One lid closes the terminal box of each screw jack motor, 1,000 a year, and must keep dust and splashes out to IP54 and withstand 0.2 bar from inside when the shut motor warms up. The box has a rim 78 mm square with 6 mm corner radii, an opening 65 mm wide with cut corners, and four M4 threads on a 64 mm square; a rubber gasket 1.5 mm thick when squeezed lies on the rim, and the terminal studs end 8 mm below the rim's top, with stiff supply wires bending over them.

Air at 0.2 bar pushes on the 65 mm opening with 0.02 x 65² = 85 N, or 21 N a screw, so sealing and wire room shape this lid more than strength does. It is gravity die cast in A356, with 2 degrees of draft at the edge, and only its four 4.5 mm holes are drilled.

The plate matches the 78 mm rim and is 5 mm thick there, so it stays flat on the gasket between screws 64 mm apart. The flat face underneath is 7.5 mm wide along the sides and covers the box's 6.5 mm rim.

The middle rises by a 3 mm crown with 45 degree edges, and a 4 mm deep recess is taken out below. That gives the wires more height and keeps the middle at 4 mm, close to the edge's thickness, so the casting cools evenly. The crown's corners are cut off by 13.5 mm to leave room for the screw heads, which sit in 1 mm sinks. The sinks are 4.4 mm in radius at the top and the crown's edge starts 4.6 mm from the screw's axis, which leaves 0.2 mm between sink and crown. With a cut of 13 mm the edge would start at 4.24 mm and the sinks would reach 0.16 mm under it, an undercut that would catch in the die.

CAD program (CadQuery, mm):

```python
"""Box lid."""

import cadquery as cq

DIE_DRAFT, SKIN = 2, 1.5                    # gravity die castings
M4_HOLE = 4.5
BOX_W = 73
BOX_WALL = 4
RIM_W = 78
RIM_R = 6
LID_SCREWS, LID_T, LID_CROWN, LID_CORNER, LID_SINK = 64, 5, 3, 13.5, 1


def octagon(width, corner):
    """A square's outline with its corners cut off."""
    far, near = width / 2, width / 2 - corner
    return [(far, near), (near, far), (-near, far), (-far, near), (-far, -near), (-near, -far), (near, -far), (far, -near)]


def lid_casting():
    rim = (
        cq.Workplane("XY")
        .placeSketch(cq.Sketch().rect(RIM_W, RIM_W).vertices().fillet(RIM_R))
        .extrude(LID_T, taper=DIE_DRAFT)
        .faces(">Z").edges().fillet(1.2)
    )
    crown = (
        cq.Workplane("XY", origin=(0, 0, LID_T))
        .polyline(octagon(BOX_W - 2, LID_CORNER)).close()
        .extrude(LID_CROWN, taper=45)
    )
    pocket = (
        cq.Workplane("XY")
        .polyline(octagon(BOX_W - 2 * BOX_WALL - 2, LID_CORNER)).close()
        .extrude(LID_T + LID_CROWN - BOX_WALL, taper=20)
        .faces(">Z").edges().fillet(SKIN)
    )
    sink = cq.Solid.makeCone(4.2, 4.4, LID_SINK)
    sinks = (
        cq.Workplane("XY", origin=(0, 0, LID_T - LID_SINK))
        .rarray(LID_SCREWS, LID_SCREWS, 2, 2)
        .eachpoint(lambda loc: sink.moved(loc), True)
    )
    return rim.union(crown).cut(pocket).cut(sinks)


result = (
    lid_casting()
    .rarray(LID_SCREWS, LID_SCREWS, 2, 2)
    .circle(M4_HOLE / 2)
    .cutThruAll()
)
```
